Thrust is what keeps this 83 g toy on a wall, and half of it comes from this propeller. Aim for 60 gf continuously within 2.8 mNm, and 75 gf for a few seconds within 3.4 mNm. It turns clockwise seen from above, at up to 28,200 rpm, and blows upward.

Datum: the motor's upper face, on the shaft's axis, z up. The shaft is plain, 1 mm across and 6 mm long. The tube round the motor ends at z 0.7. A round guard wall surrounds the propeller at a radius of 39.3 mm. A second propeller, 73 mm across, turns 63 mm away, and its blades sweep down to z 10 where the two discs overlap.

It must push on without glue and pull off for replacement. It will meet curtains and the odd finger, which can reach it between the guard's bars and from below. The toy is therefore sold for ages 15 and up, and a jammed propeller is switched off within 0.1 s. 100,000 a year.

Thrust per watt grows with disc area, so I fill the guard: 73 mm across leaves 2.8 mm to the wall. Two blades, moulded in nylon with the hub, survive a knock that would chip a stiffer plastic. They don't spare the finger: at full speed their tips run at 108 m/s, and can cut it before the motor is switched off. So I ask the guard's designer for a warning, KEEP FINGERS OUT, in black letters 3 mm high across the guard's tail, where 5 mm of the wall's height is free of slots. The instructions must repeat it, and the toy must not be sold without both. A warning doesn't stop a finger, so some risk of a cut remains.

The blades are widest, 10.8 mm, at a third of the radius and taper to the tip. Their angle falls from about 24° at the hub to under 9° toward the tip, as the blade's speed rises. They are cambered, 0.8 mm thick in the middle and 0.45 mm at the edges.

At full speed a blade of 0.19 g, centred 18 mm out, pulls with 30 N. That is about 9 MPa at the root; bending under thrust adds perhaps 20, still within nylon's strength.

The hub is 4.6 mm across and 6 mm high. Four lands in its 4.5 mm deep bore grip the shaft. Set 1.5 mm above the motor, the blades pass under the other propeller's. The thrust still has to be tested.

CAD program (CadQuery, mm):

```python
"""Front propeller. Turns clockwise from above and blows upward. Here z 0 is the hub's foot, 1.5 above the motor's face."""

import cadquery as cq
from math import radians, tan

DRAFT = 0.6
CRUSH_FIT = 0.09
THRUST_SHAFT = 1
THRUST_SHAFT_L = 6
PROP_R, PROP_HUB_D, PROP_HUB_H, PROP_GAP = 36.5, 4.6, 6, 1.5
BLADE_T, BLADE_LAND, CAMBER = 0.8, 0.45, 0.028  # thick in the middle and at the edges
BLADE_TWIST = [(0.5, 24, 3.5), (9, 20, 5.3), (18, 13.5, 5.8), (28, 9, 4.4), (38, 6.5, 3)]  # radius, blade angle, half width of the section
BLADE_EDGE = [(1, 1.7), (6, 3.9), (12, 5.4), (19, 4.8), (27, 3.5), (33, 2.5)]  # radius, half chord


def lean(height, angle=DRAFT):
    return height * tan(radians(angle))


def turned(points):
    """A solid of revolution about z from (radius, height) corners."""
    return cq.Workplane("XZ").polyline(points).close().revolve(360, (0, 0, 0), (0, 1, 0))


def post(d, z0, z1):
    """A drafted round post that is d across at its tip z1."""
    return turned([(0, z0), (d / 2 + lean(abs(z1 - z0)), z0), (d / 2, z1), (0, z1)])


def rod(d, z0, z1):
    return turned([(0, z0), (d / 2, z0), (d / 2, z1), (0, z1)])


def seat(d, mouth, floor, lead=0.25):
    """A plain bore with a lead-in at its mouth."""
    step = lead if floor > mouth else -lead
    return turned([(0, mouth), (d / 2 + lead, mouth), (d / 2, mouth + step), (d / 2, floor), (0, floor)])


def crush_seat(d, mouth, floor, lead=0.25):
    """A bore for a motor's shaft of diameter d: four ribs bite it, and flow into the grooves between them without stretching the hub."""
    return (
        cq.Workplane("XY")
        .box(2 * d, 0.4 * d, 2 * floor)
        .union(cq.Workplane("XY").box(0.4 * d, 2 * d, 2 * floor))
        .intersect(rod(d + 0.12, mouth, floor))
        .union(seat(d - CRUSH_FIT, mouth, floor, lead))
    )


def blade_slab():
    """A twisted, cambered slab along +x that thins toward the blade's edges."""
    sections = []
    for r, angle, half in BLADE_TWIST:
        ys, thick = (-6.6, -half, 0, half, 6.6), (BLADE_LAND - 0.05, BLADE_LAND, BLADE_T, BLADE_LAND, BLADE_LAND - 0.05)
        middle = [PROP_HUB_H / 2 - tan(radians(angle)) * y + CAMBER * y * y for y in ys]
        low = [(y, z - t / 2) for y, z, t in zip(ys, middle, thick)]
        high = [(y, z + t / 2) for y, z, t in zip(ys, middle, thick)]
        section = (
            cq.Workplane("YZ", origin=(r, 0, 0))
            .moveTo(*low[0])
            .spline(low[1:], includeCurrent=True)
            .lineTo(*high[-1])
            .spline(high[-2::-1], includeCurrent=True)
            .close()
        )
        sections.append(section.val())
    return cq.Workplane(obj=cq.Solid.makeLoft(sections))


def blade():
    edge = [*BLADE_EDGE, (PROP_R, 0), *[(r, -w) for r, w in BLADE_EDGE[::-1]]]
    return (
        cq.Workplane("XY", origin=(0, 0, -5))
        .moveTo(*edge[0])
        .spline(edge[1:], includeCurrent=True)
        .close()
        .extrude(15)
        .intersect(blade_slab())
    )


def make_rear_propeller():
    """Turns anticlockwise from above and blows upward."""
    one = blade()
    return (
        post(PROP_HUB_D - 0.1, 0, PROP_HUB_H)
        .edges(">Z")
        .fillet(1.2)
        .union(one)
        .union(one.rotate((0, 0, 0), (0, 0, 1), 180))
        .cut(crush_seat(THRUST_SHAFT, 0, THRUST_SHAFT_L - PROP_GAP))
    )


result = make_rear_propeller().mirror("XZ")
```
